Each leg of a heavy instrument frame has an earthquake restraint bolted to its outside. The leg is a steel tube with a wall of only 6.35 mm. This part backs the wall from inside, so that the restraint's bolts hold.

- Restraint: a plate 120 mm wide and 140 mm high, with four M10 bolts on 88 x 108 mm (upright)
- Bolts reach 13.5 mm beyond the leg's outer face
- Worst pull: 3.4 kN on each upper bolt
- Leg inside: 139.7 mm across, corners rounded to 6.35 mm, so 127 mm of flat
- The wall has a 20 mm hole in the middle of the bolt pattern
- Both ends of the leg are closed later, leaving a 25 mm vent at the foot; nothing inside can be held with a spanner or painted
- Four per frame, 160 a year

Loose nuts are ruled out, since nobody can hold them inside a closed leg. The part is therefore a threaded plate, fixed for good by a plug weld through the wall's 20 mm hole.

It is laser cut from 6.35 mm mild steel. Wall and plate together give 12.7 mm of thread, more than one bolt diameter, which a fully tightened M10 needs in mild steel. The wall alone would give 6.35 mm. The four holes are tapped through both in one pass after welding, so the threads run on from one to the other.

At 118 mm wide the plate stays 4.5 mm clear of the rounded corners on each side. A plate as wide as the tube would ride up on them and not touch the wall. Its 140 mm height matches the restraint plate, so the wall is gripped over the same height on both faces.

Paint cannot reach it, so it stays bare and is oiled through the vent.

The model, in CadQuery:

```python
"""Leg doubler. Plug welded behind the leg's wall and tapped with it, for the tie plate's bolts."""

import cadquery as cq

TIE_PLATE_H = 140
TIE_BOLTS = (88, 108)
DOUBLER_W = 118
DOUBLER_T = 6.35

doubler = (
    cq.Workplane("XY")
    .rect(DOUBLER_W, TIE_PLATE_H)
    .extrude(DOUBLER_T)
    .edges("|Z")
    .fillet(3)
    .faces(">Z")
    .workplane(origin=(0, 0, DOUBLER_T))
    .rarray(*TIE_BOLTS, 2, 2)
    .hole(10)
)

result = doubler
```
